This pinion takes a robot's forearm drive into an oil-filled gear case. With the case's rear face as zero, two 6004 bearings sit at 0–12 and 43–55 mm, with a 20 mm shaft seal between them. The wheel to be driven has module 2 and 53 teeth, lies 70 mm off axis and spans 97–115 mm. On that same wheel axis another wheel, 110 mm across, spans 74–92 mm and must not be touched. Ahead, the room is 44 mm in diameter and ends at 118 mm. Behind, a loose hub with a module 1, 17-tooth internal spline grips from −18 to −30 mm. Peak torque is 20 Nm, speed up to 6,600 rpm. Yearly need: 60.

Centre distance and wheel give 2 × 70 / 2 − 53 = 17 teeth, about the fewest that a 20° hob cuts without undercutting. They are 38 mm across the tips and 20 mm long, 1 mm beyond the wheel on each side.

The other wheel leaves only 15 mm from this axis. The shank beside it is therefore 25 mm in diameter, which clears it by 2.5 mm and also gives the front bearing its shoulder. A circlip groove behind the rear bearing holds the pinion the other way.

The teeth overhang the front bearing by 57 mm. At 20 Nm the tooth force is about 1,250 N, so the 20 mm journal bends at 91 MPa and the front bearing takes 2.9 kN. 42CrMo4 suits that, with the teeth induction hardened and the seats ground.

The rear spline is hobbed too. A 14 mm neck lets its hob run out before the journal, at 37 MPa of shear.

The model, in build123d:

```python
"""A4 pinion."""

import math
from collections import namedtuple
from types import SimpleNamespace as Sizes
from build123d import *

X, Y, Z = Vector(1, 0, 0), Vector(0, 1, 0), Vector(0, 0, 1)
CUT = Mode.SUBTRACT
Bolts = namedtuple("Bolts", "circle count m phase skip", defaults=(0.5, 0))  # phase in pitches; skip leaves out the first ones
MILLED = 0.04  # H7: goes onto a seat that is too large for the boring head
TIGHT = 0.01  # goes onto a shaft, and comes off a bore, that takes a bearing or a gear
BIG_MOTOR = Sizes(side=180, flange=18, length=330, spigot=114, bolts=Bolts(200, 4, 12), shaft=32, shaft_length=58, key=(10, 3), sockets="side")
WRIST_MOTOR = Sizes(side=134, flange=14, length=250, spigot=110, bolts=Bolts(150, 4, 10), shaft=19, shaft_length=36, key=None, sockets="box")
HAND_MOTOR = Sizes(side=100, flange=12, length=220, spigot=80, bolts=Bolts(115, 4, 8), shaft=20, shaft_length=36, key=(6, 2.5), sockets="rear")
for drive in (BIG_MOTOR, WRIST_MOTOR, HAND_MOTOR):
    drive.spigot_seat = drive.spigot + MILLED / 2
WRIST_STAGE = Sizes(module=2, pinion=17, wheel=53, width=18)
BACKLASH = 0.12
CIRCLIPS = {15: (14.3, 1, 20), 20: (19, 1.2, 23.5), 25: (23.9, 1.2, 30), 40: (37.5, 1.75, 46)}  # DIN 471: groove, thickness, outside
CLIP_END = 3  # of a shaft, beyond the hub that its circlip holds
GEAR_CASE = Sizes(x=600, wall=55, room=118, lobe=44, centre=40, seal=(20, 35, 7))
SPLINE = Sizes(module=1, teeth=17, length=16, neck=(14, 12), bore=15.2, hub=(6, 18), relief=20, enters=20, play=0.05, end_play=0.5)
WHEEL_X = {"A5": 674, "A4": 697}  # rear faces of the two wheels along the forearm
BEARINGS = {"6002": (15, 32, 9), "6004": (20, 42, 12), "6005": (25, 47, 12), "61814": (70, 90, 10)}


def on(origin, z=Z, x=None):
    """The place at origin whose z points the given way."""
    return Plane(Vector(origin), x_dir=x or (Y if abs(Vector(z).X) > 0.999 else X - Vector(z) * Vector(z).X), z_dir=z).location


def polar(r, angle):
    return r * math.cos(math.radians(angle)), r * math.sin(math.radians(angle))


def outline(corners, plane=Plane.XY):
    """A face through corners (u, v) or (u, v, radius)."""
    spots, runs = [Vector(c[0], c[1]) for c in corners], []
    for k, corner in enumerate(corners):
        p = spots[k]
        if len(corner) < 3:
            runs.append([p])
            continue
        a, b = (spots[k - 1] - p).normalized(), (spots[(k + 1) % len(spots)] - p).normalized()
        half = math.acos(a.dot(b)) / 2
        reach = corner[2] / math.tan(half)
        runs.append([p + a * reach, p + (a + b).normalized() * (corner[2] / math.sin(half) - corner[2]), p + b * reach])
    edges = []
    for run, following in zip(runs, runs[1:] + runs[:1]):
        if len(run) == 3:
            edges.append(Edge.make_three_point_arc(*run))
        if (run[-1] - following[0]).length > 1e-6:
            edges.append(Edge.make_line(run[-1], following[0]))
    return plane * Face(Wire(edges))


def stepped(start, *steps, edge=0.5, bore=False):
    """A turned contour (diameter, z) from steps (diameter, up to z), with a lead-in on every outer corner."""
    way, contour = -1 if bore else 1, []
    for k, (d, end) in enumerate(steps):
        free = [not 0 <= j < len(steps) or way * (d - steps[j][0]) > 2 * edge for j in (k - 1, k + 1)]
        contour += [(d - 2 * way * edge, start), (d, start + edge)] if free[0] and edge else [(d, start)]
        contour += [(d, end - edge), (d - 2 * way * edge, end)] if free[1] and edge else [(d, end)]
        start = end
    return contour


def half_section(outside, inside=None):
    """The face that is revolved about z."""
    inside = inside or [(0, outside[0][1]), (0, outside[-1][1])]
    return outline([(d / 2, z) for d, z in [*outside, *reversed(inside)]], Plane.XZ)


def half_tooth(module, teeth, r, backlash):
    """Half the angle that an involute tooth of 20 degrees takes up at radius r."""
    pitch, pressure = module * teeth / 2, math.radians(20)
    roll = math.acos(min(pitch * math.cos(pressure) / r, 1))
    return (math.pi * module / 2 - backlash) / (2 * pitch) + math.tan(pressure) - pressure - math.tan(roll) + roll


def tooth_line(module, teeth, z, tip, backlash=BACKLASH):
    """The outline of a spur gear with a tooth on +x."""
    pitch = module * teeth / 2
    root = pitch - 1.25 * module
    start = max(root, pitch * math.cos(math.radians(20)))
    edges = []
    for k in range(teeth):
        def spot(r, side, tooth=k):
            return Vector(*polar(r, 360 * tooth / teeth + side * math.degrees(half_tooth(module, teeth, r, backlash))), z)
        for side in (-1, 1):
            edges.append(Edge.make_three_point_arc(*(spot(r, side) for r in (start, (start + tip) / 2, tip))))
            if start > root:
                edges.append(Edge.make_line(spot(root, side), spot(start, side)))
        edges += [Edge.make_line(spot(tip, -1), spot(tip, 1)), Edge.make_line(spot(root, 1), spot(root, -1, k + 1))]
    return Wire(edges)


def tooth_gaps(module, teeth, z):
    """All that lies round a spur gear."""
    tip = module * (teeth / 2 + 1.1)
    return Face(Wire.make_circle(tip + module, Plane.XY.offset(z)), [tooth_line(module, teeth, z, tip)])


def groove(d, zs):
    """All that a turned groove takes away."""
    return Solid.revolve(half_section([(d + 20, z) for z in zs], [(d, z) for z in zs]), 360, Axis.Z)


def clip_groove(d, hub_face, way=1):
    """Diameter and span of the groove for a circlip that lies against a hub."""
    floor, t, _ = CIRCLIPS[d]
    return floor, sorted((hub_face, hub_face + way * (t + 0.1)))


def drill(holes):
    """Cuts holes in the piece that is being built. Threads are plain, at their major diameter."""
    cutters = []
    for h in holes:
        steps = [s for s in (h.seat, (h.tap, h.tap_depth) if h.tap else None) if s]
        if not (h.tap and h.tap_depth >= h.depth):
            steps.append((h.d, h.depth))
        point = 0 if h.through else h.d / 2 / math.tan(math.radians(59))
        wall = stepped(-1, *steps, edge=0)
        if h.lead_in:
            wall[:1] = [(h.d + 2 * h.lead_in + 2, -1), (h.d, h.lead_in)]
        section = half_section(wall, [(0, -1), (0, h.depth + point)])
        cutters.append(on(h.at, h.along) * Solid.revolve(section, 360, Axis.Z))
    if cutters:
        add(cutters, mode=CUT)


def turned(outside, inside=None, holes=(), cuts=()):
    """A round piece about z."""
    with BuildPart() as part:
        revolve(half_section(outside, inside), Axis.Z)
        if cuts:
            add(list(cuts), mode=CUT)
        drill(holes)
    return part.part


def geared(blank, stage, teeth, zs):
    with BuildPart() as part:
        add(blank)
        extrude(tooth_gaps(stage.module, teeth, zs[0]), zs[1] - zs[0], dir=Z, mode=CUT)
    return part.part


PINION_JOURNAL = BEARINGS["6004"][0]
PINION_NECK = (SPLINE.neck[0], (-CLIP_END - 1 - SPLINE.neck[1], -CLIP_END - 1))  # the hob runs out here
PINION_SPLINE = (PINION_NECK[1][0] - SPLINE.length, PINION_NECK[1][0])
PINION_GROOVE = clip_groove(PINION_JOURNAL, 0, -1)
WHEEL_Z = {axis: x - GEAR_CASE.x for axis, x in WHEEL_X.items()}
PINION_TEETH = {axis: (z - 1, z + WRIST_STAGE.width + 1) for axis, z in WHEEL_Z.items()}
WRIST_PINION = {axis: stepped(PINION_SPLINE[0], (WRIST_MOTOR.shaft, PINION_NECK[1][1]), (PINION_JOURNAL + TIGHT, GEAR_CASE.wall), (25, zs[0]), (WRIST_STAGE.module * (WRIST_STAGE.pinion + 2), zs[1]))
                for axis, zs in PINION_TEETH.items()}
axis = "A4"

blank = turned(WRIST_PINION[axis], cuts=[groove(*PINION_NECK), groove(*PINION_GROOVE)])

result = geared(geared(blank, SPLINE, SPLINE.teeth, PINION_SPLINE), WRIST_STAGE, WRIST_STAGE.pinion, PINION_TEETH[axis])
```
